This block locks a ladder hinge at each of its set angles. It slides on a line through the hinge's pivot; all distances run along that line from the pivot's centre.

Two outer cheeks of 2.5 mm steel, 16.6 mm apart, guide it. Between them turns the other leaf, 16 mm wide with a rim at 40 mm. Slots and notches will be cut to suit your block. Locked, its nose rests on a stop at 33 mm; released, it moves out by 9 mm.

A coil spring of 13 mm outside diameter and 1.4 mm wire pushes it home from a seat at 84 mm. The spring is 28 mm long when locked and must not buckle. A round 7 mm release finger, 4 mm thick, works in the block, centred at 44.5 mm when locked.

The hinge carries 320 N·m. The block must enter easily and not creep out under load. 60,000 a year, outdoors.

The moment acts about 36.5 mm from the pivot: 320 N·m / 36.5 mm = 8.8 kN, in double shear. A flat block 6 mm thick and 12 mm long at its ears has about 68 mm² in each shear plane, so it sees 4,400 / 68 = 65 MPa. Its flanks are the harder worked, so it is 42CrMo4, hardened to 38 HRC.

The ears span 21.6 mm, flush with the cheeks. The body is 16 mm wide and slides between them. Over the last 7 mm the nose is ground to 4 degrees a side. That leads it into a notch, yet at a friction of 0.07 or more the load can't squeeze it out.

A window 7.3 mm square takes the finger with 0.3 mm of play. The body ends 23 mm from the nose, where the spring presses. A 15 mm tang, 7.5 × 6 mm, goes on inside the coil and guides it.

It is blanked in one outline, hardened, tumbled, ground, zinc-plated and baked.

CAD program (CadQuery, mm):

```python
"""Lock block. Its ears ride in the outer cheeks' slots, the release finger enters its window, and its tang guides the spring.

The origin is in the middle of the nose, 33 mm from the pivot's centre when locked; x runs outward, y along the pivot's axis.
"""

from math import radians, tan
import cadquery as cq

RUN = 0.3
RAIL_W = 25
RAIL_WALL = 1.5
BORE_W = RAIL_W - 2 * RAIL_WALL
HEAD_R = 40
SHELL_T = 2.5
STACK = BORE_W - 0.4
OUTER_GAP = STACK - 2 * SHELL_T
NOTCH_R = HEAD_R - 7
BLOCK_T, BLOCK_EAR, BLOCK_L, TANG_L, TANG_W = 6, 12, 23, 15, 7.5
TAPER = 4
FINGER_R, FINGER_X, FINGER_PLAY = 3.5, 11.5, 0.3  # the release finger in the block's window
START = (False, True, True)
NOSE_T = BLOCK_T - 2 * (HEAD_R - NOTCH_R) * tan(radians(TAPER))
ground = True

window = (
    cq.Workplane("XY")
    .box(2 * FINGER_R + FINGER_PLAY, 2 * FINGER_R + FINGER_PLAY, 2 * BLOCK_T)
    .edges("|Z").fillet(1.5)
    .translate((FINGER_X, 0, 0))
)

block = (
    cq.Workplane("XY")
    .box(BLOCK_EAR, STACK, BLOCK_T, centered=START)
    .union(cq.Workplane("XY").box(BLOCK_L, OUTER_GAP - 2 * RUN, BLOCK_T, centered=START))
    .union(cq.Workplane("XY").box(BLOCK_L + TANG_L, TANG_W, BLOCK_T, centered=START))
    .edges("|Z").edges(">X").fillet(2.5)
    .edges("|Z").filter(lambda e: e.Center().x < BLOCK_L + 1).fillet(0.6)
    .cut(window)
)

if ground:
    length = BLOCK_L + TANG_L
    tail = NOSE_T / 2 + length * tan(radians(TAPER))
    wedge = (
        cq.Workplane("XZ")
        .polyline([(0, -NOSE_T / 2), (length, -tail), (length, tail), (0, NOSE_T / 2)])
        .close()
        .extrude(STACK, both=True)
    )
    block = block.intersect(wedge)

result = block
```
